In an underwater inspection light, each lamp sits behind a glass disc 35 mm across and 2.5 mm thick, with an O-ring of 1.5 mm cord round its edge. This part keeps glass and O-ring in their seat, a 37.4 mm bore in 6061 aluminium; measured from the light's front face, the glass begins 3 mm down, and the 33 mm opening behind it must stay clear. Ten metres of water press the glass inwards onto its shoulder, while warm air inside can push it outwards with about 0.2 bar. Nothing may stand proud of the front, and 240 are needed a year.

Only a light outward load has to be held: 0.02 MPa on a 37.4 mm circle is 22 N. A pressed ring does that without screws, for which there is hardly room beside the glass.

It is turned and parted from 6061 bar, the same metal as the seat, so both expand alike. The outside is 37.46 mm, an interference of 0.06 mm. That strains the ring by at most 0.16 %, or about 110 MPa, well inside 6061's 275 MPa yield. A 0.3 mm chamfer leads it in.

The ring is 3 mm high and ends flush with the front. Its 33 mm bore covers the glass by 1 mm all round and closes the O-ring's groove. A 45° bevel of 1.6 mm widens the mouth to 36.2 mm, so that the rim cuts off less of the beam.

The part in build123d (millimetres):

```python
"""Lamp ring. z = 0 lies on the glass, and z = 3 is the light's front face."""

from functools import cache
from build123d import *

PRESS = 0.03
LAMP_MOUTH = 33
LAMP_LIP = 3
LAMP_SEAT_D = 37.4


def polygon(*points):
    with BuildSketch() as shape:
        Polygon(*points, align=None)
    return shape.sketch


@cache
def make_lamp_ring():
    """It is pressed in over the glass, and closes the O-ring's groove."""
    inner, outer = LAMP_MOUTH / 2, (LAMP_SEAT_D + 2 * PRESS) / 2
    with BuildPart() as keeper:
        revolve(Plane.XZ * polygon((inner, 0), (outer - 0.3, 0), (outer, 0.3), (outer, LAMP_LIP), (inner + 1.6, LAMP_LIP), (inner, LAMP_LIP - 1.6)), Axis.Z)
    return keeper.part


result = make_lamp_ring()
```
